The operator of a table saw locks its rip fence by pressing down a hand lever, which turns an eccentric cam. This part is the rod between cam and grip. Distances are from the cam's pivot axis.

- The cam has a radial M8 thread that runs from its surface, 12 mm out, to the 8 mm pivot pin. The rod's tip must bear on the pin and hold it.
- An M8 nut, 6.8 mm high, locks the rod on the cam. It also strikes the end stop.
- A 64 mm long grip with an M8 thread 16 mm deep goes on the other end; its mouth should stand 60 to 70 mm out.
- Normal hand force is 50 N. A careless push of 100 N at the grip's end must not bend the rod.

Indoor use, handled daily. 600 a year.

The rod bends most where it leaves the lock nut, 19 mm from the axis, and there it is only as thick as the thread's core, 6.5 mm. With the grip's mouth at 65 mm, its end stands 129 mm out. A push of 100 N there gives 11 N m, or about 410 MPa. Mild steel yields at 235 MPa, so the rod is quenched and tempered 42CrMo4, which holds with a good margin.

It is a plain 8 mm rod, 76 mm long, sawn from bright bar, with an M8 thread cut on both ends. The tip touches the pin 4 mm from its axis and the other end lies at 80 mm, 15 mm inside the grip. The cam-side thread has to pass 8 mm of cam and the nut, about 15 mm in all. It is cut 20 mm long, because the nut goes on first, from the tip, and must stand back until the tip meets the pin; a 15 mm thread would run out inside the nut before it locks. Chamfers of 0.8 mm start both threads. Zinc plating protects it from hands.

CAD program (CadQuery, mm):

```python
"""Rip lever."""

import cadquery as cq

RIP_LEVER_L = 76


def make_rip_lever():
    """Threaded at both ends; its tip, at z = 0, holds the cam's pin, 4 mm from the pivot axis."""
    return cq.Workplane("XY").circle(8 / 2).extrude(RIP_LEVER_L).faces("<Z or >Z").edges().chamfer(0.8)


result = make_rip_lever()
```
